- Connects a transformer's laminated core to its steel clamp, as the core's only earth. It carries leakage current only.
- Datum: the clamp's top face, in the plane between two bared core sheets 6 mm behind the core's front.
- Core: its top edge is 1.2 below the datum. Those two sheets can be parted over 22 of width and 35 of depth, and are then squeezed together for good.
- Clamp: painted all over, with an M6 bolt hole in its top face, 39.2 ahead of the datum. The clamp may settle 2 mm up or down against the core.
- Fitted dry, then varnished and baked with the core; the contacts must stay good.
- 2,000 a year.

The strip has to lie between two sheets without spoiling the stack, and give when the clamp settles. That calls for foil: copper, 0.46 thick and 20 wide. Its 9.2 mm² is ample for leakage current.

It is a simple L. The tail hangs 35 below the clamp's top, so 33.8 of it lies in the core, a contact of about 680 mm² on each face. If the clamp rises 2, nearly 32 is still held. The other limb runs forward over the core's edge to a 6.6 hole at 39.2. Its tip is 10 beyond the hole's centre, with corners rounded to 4.

Foil this size is laser cut and bent once, to a 1 mm inside radius. Then it is tinned all over, which keeps both contacts from oxidising in the bake. A flat strip doesn't bite through the clamp's paint, though: before it is bolted on, the clamp must be scraped bright under it, over 20 x 20 round the hole, or the core has no sure earth.

The model, in CadQuery:

```python
"""Core earth strip. The core's only earth: tucked into the dry stack between two sheets that are scraped bright, and nipped by the yoke's rod.
Origin: on its back, level with the top of the clamp."""

import cadquery as cq

STACK = 120
LAP_STEPS = (-6, -3, 0, 3, 6)  # how far the strips of a leg run on past the mitre
LAPS = 2 * (LAP_STEPS + LAP_STEPS[::-1])  # to and fro through the stack
PACKET = STACK / len(LAPS)
LAMINATE = 3.18  # 1/8 in glass polyester
CLEAR = {6: 6.6, 8: 9, 10: 11, 12: 13.5}  # holes for bolts
CLAMP_Y = STACK / 2 + LAMINATE  # back of a clamp
CLAMP_GAUGE = 30  # from the back to the holes of the flanges
FLANGE_HOLE_Y = CLAMP_Y + CLAMP_GAUGE
EARTH_STRIP_W, EARTH_STRIP_T, EARTH_STRIP_L = 20, 0.46, 35
EARTH_STRIP_Y = PACKET - STACK / 2
TAB_END = 10
TAB_CORNER = 4

EARTH_STRIP_REACH, EARTH_STRIP_R = FLANGE_HOLE_Y + EARTH_STRIP_Y, 1

strip = (
    cq.Workplane("YZ")
    .moveTo(0, -EARTH_STRIP_L)
    .lineTo(0, -EARTH_STRIP_R)
    .tangentArcPoint((-EARTH_STRIP_R - EARTH_STRIP_T, EARTH_STRIP_T), relative=False)
    .lineTo(-EARTH_STRIP_REACH - TAB_END, EARTH_STRIP_T)
    .lineTo(-EARTH_STRIP_REACH - TAB_END, 0)
    .lineTo(-EARTH_STRIP_R - EARTH_STRIP_T, 0)
    .tangentArcPoint((-EARTH_STRIP_T, -EARTH_STRIP_R), relative=False)
    .lineTo(-EARTH_STRIP_T, -EARTH_STRIP_L)
    .close()
    .extrude(EARTH_STRIP_W / 2, both=True)
)
strip = strip.edges("|Z").edges("<Y").fillet(TAB_CORNER)
strip = strip.faces(">Z").workplane(origin=(0, -EARTH_STRIP_REACH, 0)).hole(CLEAR[6])

result = strip
```
